Process gas and vent air pass from a plasma cleaner's gas manifold to its vacuum chamber through this part.

Datum: y rearward from the chamber's rear face, z up from the manifold outlet's axis. Both ports lie in one upright plane.
- Fittings: for 6 mm tube, 12 mm deep, both opening rearward. Their mouths are at y 2.1, z 0 and at y 24, z 118.8. Each has a 13 mm nut that must slide back along the part.
- Both fittings are fixed before the part goes in.
- A thermostat stands on the rear face between them, at z 89. It and its plugs need the space up to y 45.
- Room: 15 mm to each side, and back to y 150.
- Gas: oxygen and argon, from 0.05 mbar to 1 bar. Vent air comes through a 2 mm orifice, which must remain the narrowest point.
- Quantity: 150 a year.

Both fittings open rearward, so the tube is a C with parallel ends, and it pushes straight into both at once. It has two right-angle bends in one plane.

Oxygen calls for a clean metal line: 316L stainless tube, its bore flushed with degreaser, rinsed and blown dry after bending. It is 6 mm outside with 1 mm walls. The 4 mm bore has (4/2)² = 4 times the area of the vent's orifice, so the orifice still sets the vent flow.

The upright part stands at y 63. Its near side is at y 60, 15 mm behind the space kept for the thermostat's plugs. This reach also leaves enough straight tube at the upper end: 31 mm before the bend, of which 12 mm sits in the fitting. The other 19 mm let the 13 mm nut slide back. The lower end has 41 mm outside its fitting.

The bends have a centreline radius of 20 mm, over three tube diameters, so that the tube keeps its round section.

CAD program (CadQuery, mm):

```python
"""Feed tube. From the manifold's outlet rearward, up, and forward into the back plate; the riser stands on y = 0."""

import cadquery as cq

TUBE_D, TUBE_WALL, TUBE_GRIP = 6, 1, 12  # metric tube in compression fittings inside the cabinet
DEPTH = 368
SHEET = 1.5  # thickness of the cabinet's sheet metal
FOOT_H = 16
LID_GAP = 0.2
REAR = DEPTH - 2 * (SHEET + LID_GAP)  # the rear panel's face
BASE_Z = FOOT_H + SHEET
AXIS_Z = 146
TUBE_L = 165
BACK_T = 12
BACK_Y = TUBE_L + BACK_T
PORT_Z = 26
GAS_STANDOFF, GAS_PLATE_T = 20, 3
GAS_Z = BASE_Z + GAS_STANDOFF + GAS_PLATE_T
MFC_L = 124
MFC_AXIS = 12.7
FITTING_L, LINK_GAP = 24, 16
UNION_REACH = 28
MFC_Y = REAR - SHEET - UNION_REACH - LINK_GAP - MFC_L / 2
MANIFOLD_BACK = 22
MANIFOLD_Y = MFC_Y - MFC_L / 2 - LINK_GAP - FITTING_L - MANIFOLD_BACK
FEED_TUBE_Y, FEED_TUBE_R = 240, 20

reach, rise = FITTING_L - TUBE_GRIP - FEED_TUBE_Y, AXIS_Z + PORT_Z - GAS_Z - MFC_AXIS
start = MANIFOLD_Y + MANIFOLD_BACK + reach
path = (
    cq.Workplane("YZ")
    .moveTo(start, 0)
    .lineTo(-FEED_TUBE_R, 0)
    .tangentArcPoint((0, FEED_TUBE_R), relative=False)
    .lineTo(0, rise - FEED_TUBE_R)
    .tangentArcPoint((-FEED_TUBE_R, rise), relative=False)
    .lineTo(BACK_Y + reach, rise)
)
tube = (
    cq.Workplane("ZX", origin=(0, start, 0))
    .circle(TUBE_D / 2)
    .circle(TUBE_D / 2 - TUBE_WALL)
    .sweep(path)
)

result = tube
```
